Clockwise propeller, seen from above, for a 63 g indoor quadcopter with four rotors. Two go on each drone, so 400,000 a year.

It sits on a plain 1.0 mm motor shaft. Take the top of the motor's socket as zero: the shaft ends 3.5 mm above it, the guard's rim is 6 mm above it, and the struts reach up to zero. The guard's bore is 46 mm. The blades must stay below the rim and clear of the bore even after knocks.

Each rotor carries 0.155 N in a hover at about 28,700 rpm, with 0.8 mN m of continuous motor torque to spend. Full throttle is about 38,200 rpm. It must pull off by hand for replacement, yet never fly off.

An anticlockwise twin exists. Clockwise guards carry one raised pip, so mark this one to match.

At 38,200 rpm each blade pulls on its root with about 13 N. Where it leaves the hub the section is about 2.1 mm², so the pull alone gives 6 MPa, well inside polypropylene's strength. That material also bends and springs back when a blade touches something. It is injection moulded.

Two blades span 43 mm and leave 1.5 mm to the guard. The chord is widest, 6.5 mm in plan, at 13 mm radius. The blade angle falls from about 30° at the hub to 15° at the tip, because the tip moves faster through the same air. Six per cent of camber, measured upright against the chord in plan, adds lift; square to the blade and along its own chord, that is about 4.5% at the hub and 5.6% at the tip. Measured upright, blades are 0.85 mm thick in the middle and thin to 0.3 mm at the edges; square to the blade, the middle is about 0.74 mm at the hub and 0.82 mm at the tip.

The hub is 4 mm across and 4 mm high. Its blind bore has four flats 0.9 mm apart, which grip 2.7 mm of the shaft, while the corners take the plastic that it displaces. A single pip under each blade marks the hand.

The part in CadQuery (millimetres):

```python
"""Propeller CW. Zero is the foot of its hub, 0.5 mm above the top of the motor's socket; MOTOR_Z and HUB_Z count from the drone's feet."""

import math
import cadquery as cq

MOTOR_L = 16
MOTOR_Z = 4
SHAFT_OUT = 4.5
HUB_D, HUB_Z, HUB_H, BLADE_Z = 4, 21.5, 4, 2.1
HUB_BORE = 0.9  # across four crush flats, whose corners take what the shaft displaces
BLADE_ROWS = [(1.2, 2.4, 31), (5.2, 4.8, 26), (9.2, 6.3, 22), (13.2, 6.5, 19), (17.2, 5.7, 16), (20.2, 4.4, 15), (21.4, 3.2, 15)]
BLADE_T, BLADE_EDGE, BLADE_FULLNESS, BLADE_CAMBER = 0.85, 0.3, 4, 0.06
PIP_D, PIP_H, PIP_PITCH = 0.9, 0.2, 1.8  # one pip under a clockwise blade and beside its guard, two for anticlockwise


def blade_point(row, hand, u, way=0):
    """A place on a blade's back (way 1), mean line (0) or face (-1); u runs from trailing edge, -1, to leading edge, 1. Hand 1 turns anticlockwise."""
    r, chord, angle = row
    mean = BLADE_Z + u * chord / 2 * math.tan(math.radians(angle)) + BLADE_CAMBER * chord * (1 - u * u)
    return cq.Vector(r, hand * u * chord / 2, mean + way * (BLADE_T - (BLADE_T - BLADE_EDGE) * u ** BLADE_FULLNESS) / 2)


def blade_line(row, hand, way=0):
    stations = (-1, -0.8, -0.5, 0, 0.5, 0.8, 1)
    return cq.Edge.makeSpline([blade_point(row, hand, u, way) for u in stations], parameters=list(stations))


hand = -1

sections = []
for row in BLADE_ROWS:
    back, face = blade_line(row, hand, 1), blade_line(row, hand, -1)
    sections.append(
        cq.Wire.assembleEdges(
            [
                back,
                cq.Edge.makeLine(back.endPoint(), face.endPoint()),
                face,
                cq.Edge.makeLine(face.startPoint(), back.startPoint()),
            ]
        )
    )
root = blade_point(BLADE_ROWS[1], hand, 0, -1)
pips = (
    cq.Workplane("XY", origin=(0, 0, root.z - 2 * PIP_H))
    .pushPoints([(root.x - n * PIP_PITCH, 0) for n in range(1 + (hand > 0))])
    .circle(PIP_D / 2)
    .extrude(2 * PIP_H + 0.3)
)
blade = cq.Workplane(obj=cq.Solid.makeLoft(sections)).union(pips)

bore = (
    cq.Workplane("XY")
    .rect(HUB_BORE + 0.5, HUB_BORE + 0.5)
    .workplane(offset=0.3)
    .rect(HUB_BORE, HUB_BORE)
    .workplane(offset=MOTOR_Z + MOTOR_L + SHAFT_OUT - HUB_Z - 0.3)
    .rect(HUB_BORE, HUB_BORE)
    .loft(ruled=True)
)

result = (
    cq.Workplane("XY")
    .circle(HUB_D / 2)
    .extrude(HUB_H)
    .faces(">Z")
    .edges()
    .fillet(0.4)
    .union(blade)
    .union(blade.rotate((0, 0, 0), (0, 0, 1), 180))
    .cut(bore)
)
```
